Inside a motor's earthed metal terminal box, six studs have to be held apart and insulated at 400 V. On a 230 V supply they carry up to 4.9 × 1.73 = 8.5 A.

- Studs: M5 x 20 hexagon bolts, heads 8 across flats and 3.5 high, pointing up. They stand in two rows of three, 20 mm apart both ways, because the brass links that set star or delta have holes at that pitch. The links are 10 wide.
- Mounting: two metal bosses with Ø9 tops and M4 threads 8 deep, on the centre line, 10 mm either side of the middle. The screw heads are Ø8 x 3.1.
- Room, from the middle: 20 mm to each side, where the winding leads come up, and 33 mm to the end wall. Stud tips may reach 31 mm above the bosses.

The installer tightens the nuts from above with one spanner and can't reach the heads. The box is sealed but gets warm. Plan for 4,000 a year.

Bakelite insulates, and as a thermoset it doesn't soften or creep away under tightened nuts when the box is warm. The block is hot pressed, with all holes and pockets tapered so that it leaves the mould without slides.

- **Size 56 x 36 x 14.** It leaves at least 3 mm of wall outside the outer pockets and 2 mm beside the leads.
- **Hexagon pockets from below.** They narrow from 8.5 to 8.2 mm across flats. An 8 mm head measures 9.2 over its corners, so it can't turn and one spanner is enough.
- **Pockets 9 deep.** The nuts clamp a 5 mm web. The live heads end 5.5 mm above the underside, away from the earthed bosses.
- **Sunk mounting screws.** Their seats lie 8 mm below the top, so the 3.1 mm heads, which are earthed, stay 4.9 mm under the surface that carries the live parts.
- **Stud height.** The bolts start 9 mm above the bosses and end at 29, inside the 31 allowed.

The part in CadQuery (millimetres):

```python
"""Terminal block."""

import math

import cadquery as cq

BLOCK_L = 56
BLOCK_W = 36
BLOCK_H = 14
BLOCK_WEB = 5
STUD_PITCH = 20

outline = cq.Sketch().rect(BLOCK_L, BLOCK_W).vertices().fillet(4)
body = cq.Workplane("XY").placeSketch(outline).extrude(BLOCK_H, taper=1)

pockets = (
    cq.Workplane("XY")
    .rarray(STUD_PITCH, STUD_PITCH, 3, 2)
    .polygon(6, 2 * 4.25 / math.cos(math.pi / 6))
    .extrude(BLOCK_H - BLOCK_WEB, taper=1)
)

stud_holes = (
    cq.Workplane("XY")
    .rarray(STUD_PITCH, STUD_PITCH, 3, 2)
    .eachpoint(lambda loc: cq.Solid.makeCone(2.5, 2.8, BLOCK_H).moved(loc), True)
)

screw_points = [(-STUD_PITCH / 2, 0), (STUD_PITCH / 2, 0)]
screw_holes = (
    cq.Workplane("XY")
    .pushPoints(screw_points)
    .eachpoint(lambda loc: cq.Solid.makeCone(2.2, 2.5, BLOCK_H).moved(loc), True)
)
screw_recesses = (
    cq.Workplane("XY", origin=(0, 0, BLOCK_WEB + 1))
    .pushPoints(screw_points)
    .eachpoint(
        lambda loc: cq.Solid.makeCone(4.5, 4.7, BLOCK_H - BLOCK_WEB - 1).moved(loc),
        True,
    )
)

result = body.cut(pockets).cut(stud_holes).cut(screw_holes).cut(screw_recesses)
```
